A microscope's head stays upright because a rod links a fixed anchor to a crank at the far end of the swinging lower arm; 300 rods are needed a year. It turns on two hardened 10 mm pins, 760 mm apart, and as the arm swings 35° each way, the line through the pins moves between 59 and 72 mm from the arm's own pivot line, which is the datum: the pins also shift up to 41 mm each way along the arm. The arm's edge lies at 46 mm, and from 60 to 698 mm along the arm a fixed channel, 15 mm wide inside, has its floor at 48 mm, with screw heads 1.7 mm high on it, and its lips at 66.5 mm. The rod must never leave the channel, or a finger could get in between, and it must bear eight times its load of 1.1 kN, push or pull, because there is no safety catch.

Buckling decides the section. A flat S235 bar 16 mm wide and 12.7 mm thick buckles at π² × 210,000 × 2,731 / 760² = 9.8 kN, which is 8.9 times the load. The thickness leaves 1.1 mm on each side in the channel.

The width also has to suit the swing. With the arm upright, the rod's inner edge is at 64 mm, still 2.5 mm inside the lips. At full swing it comes down to 51 mm and clears the screw heads by 1.3 mm; where an eye's taper enters the channel's end, 0.7 mm is left to the floor.

The eyes are 22 mm across, which leaves 2 mm to the arm's edge at full swing. With the arm upright this gap is 15 mm, and up to 114 mm of the rod at each end lies outside the channel, so a finger can get in there and be crushed as the arm swings. The channel can't run on over the eyes, because their pins and seats are wider than it is. Its designer is therefore asked for a hood on the arm at each end, from the channel past the eye, with no opening over 6 mm anywhere in the swing. A straight cover over the channel has to join the hoods, because the rod also moves 72 − 59 = 13 mm in and out, and would crush a finger against the edge of an open hood. Inside, hoods and cover reach 85 mm from the arm's pivot line, 2 mm beyond the eye's outer edge at 72 + 11 = 83 mm. The upper one also takes in the crank's arm and ends 54 mm past the crank's pivot, where the eye's tip comes to 41 + 11 = 52 mm; its outer corner is rounded to 88 mm about that pivot, since the boom's rubber stops pass at 97 mm. The crank's other arm, 22 mm wide, swings 35° each way through this hood's end, where its edge comes to 54 × tan 35° + 11 / cos 35° = 51 mm from the arm's pivot line. It needs a slot in that end, with folding bellows on both sides of it; with 15 mm for the folds, the end reaches 66 mm each way from the line. The lower one needs a curved slot in its front for the anchor's 23 mm post, and folding bellows on both sides of the post keep that slot shut. With 15 mm for the folds, this hood reaches 68 mm each way from the arm's pivot. The rod itself stays the same, but until both hoods and the cover are on, its ends can crush a finger, and the stand may not go into use. Each eye takes a drawn-cup needle bearing of 14 mm outside diameter. Beside it, eight times the load gives 8,800 / (8 × 12.7) = 87 MPa.

The outline is cut by laser. Both eyes are then bored and reamed in one set-up, which fixes their distance and keeps them parallel.

CAD program (build123d, mm):

```python
"""Lower level rod. x runs along it from the centre of its lower eye, and z = 0 is one of its flat faces; the arm's pivot line lies 59 to 72 mm away, toward +y."""

import math
from functools import cache
from build123d import *

NEEDLE = {10: (14, 10), 12: (16, 10), 16: (22, 16)}  # drawn cups HK1010, HK1210 and HK1616: outside, width
NEEDLE_TIGHT = 0.03
ARM_LENGTH = 760
LEVEL_ROD_T = 12.7
DOWN = (Align.CENTER, Align.CENTER, Align.MAX)
FLIP = Rot(180, 0, 0)
FACING = {"+z": Rot(0, 0, 0), "-z": FLIP, "+x": Rot(0, 90, 0), "-x": Rot(0, -90, 0), "+y": Rot(-90, 0, 0), "-y": Rot(90, 0, 0)}


def on(facing, level, points):
    """Places on a face that looks the given way, each with its z out of the face; points hold the two other coordinates."""
    k = "xyz".index(facing[1])
    return [Pos(*p[:k], level, *p[k:]) * FACING[facing] for p in points]


def rounded(corners, inset=0.0, plane=Plane.XY):
    """The face inside corners (x, y, radius), drawn smaller all round by inset."""
    points = [Vector(c[0], c[1]) for c in corners]
    sense = math.copysign(1, sum(a.cross(b).Z for a, b in zip(points, points[1:] + points[:1])))
    bends = []
    for k, corner in enumerate(corners):
        a, b = (points[k] - points[k - 1]).normalized(), (points[(k + 1) % len(points)] - points[k]).normalized()
        turn = math.atan2(a.cross(b).Z, a.dot(b))
        across = Vector(-a.Y - b.Y, a.X + b.X).normalized()
        tip = points[k] + across * (sense * inset / math.cos(turn / 2))
        r = max(corner[2] - inset * sense * math.copysign(1, turn), 1) if corner[2] else 0
        back = r * abs(math.tan(turn / 2))
        bends.append((tip - a * back, tip + across * math.copysign(r / math.cos(turn / 2) - r, turn), tip + b * back, r))
    edges = []
    for (start, middle, end, r), following in zip(bends, bends[1:] + bends[:1]):
        if r:
            edges.append(Edge.make_three_point_arc(start, middle, end))
        if (following[0] - end).length > 1e-6:
            edges.append(Edge.make_line(end, following[0]))
    face = Face(Wire(edges))
    return plane * (face if face.normal_at().Z > 0 else -face)


def slab(corners, z0, z1, inset=0.0, plane=Plane.XY, mode=Mode.ADD):
    extrude(rounded(corners, inset, plane.offset(z0)), amount=z1 - z0, dir=plane.z_dir, mode=mode)


def drilled(places, d, depth):
    with Locations(*places):
        Cylinder(d / 2, depth, align=DOWN, mode=Mode.SUBTRACT)


def link_outline(length, eye, half):
    """A bar along x between two eyes."""
    side = ((-eye, eye, eye), (1.4 * eye, eye, 2 * eye), (2.6 * eye, half, 2 * eye), (length - 2.6 * eye, half, 2 * eye), (length - 1.4 * eye, eye, 2 * eye), (length + eye, eye, eye))
    return [*side, *((x, -y, r) for x, y, r in side[::-1])]


def needle_seats(points, d, thick):
    drilled(on("+z", thick, points), NEEDLE[d][0] - NEEDLE_TIGHT, thick)


@cache
def make_lower_level_rod():
    with BuildPart() as rod:
        slab(link_outline(ARM_LENGTH, 11, 8), 0, LEVEL_ROD_T)
        needle_seats([(0, 0), (ARM_LENGTH, 0)], 10, LEVEL_ROD_T)
    return rod.part


result = make_lower_level_rod()
```
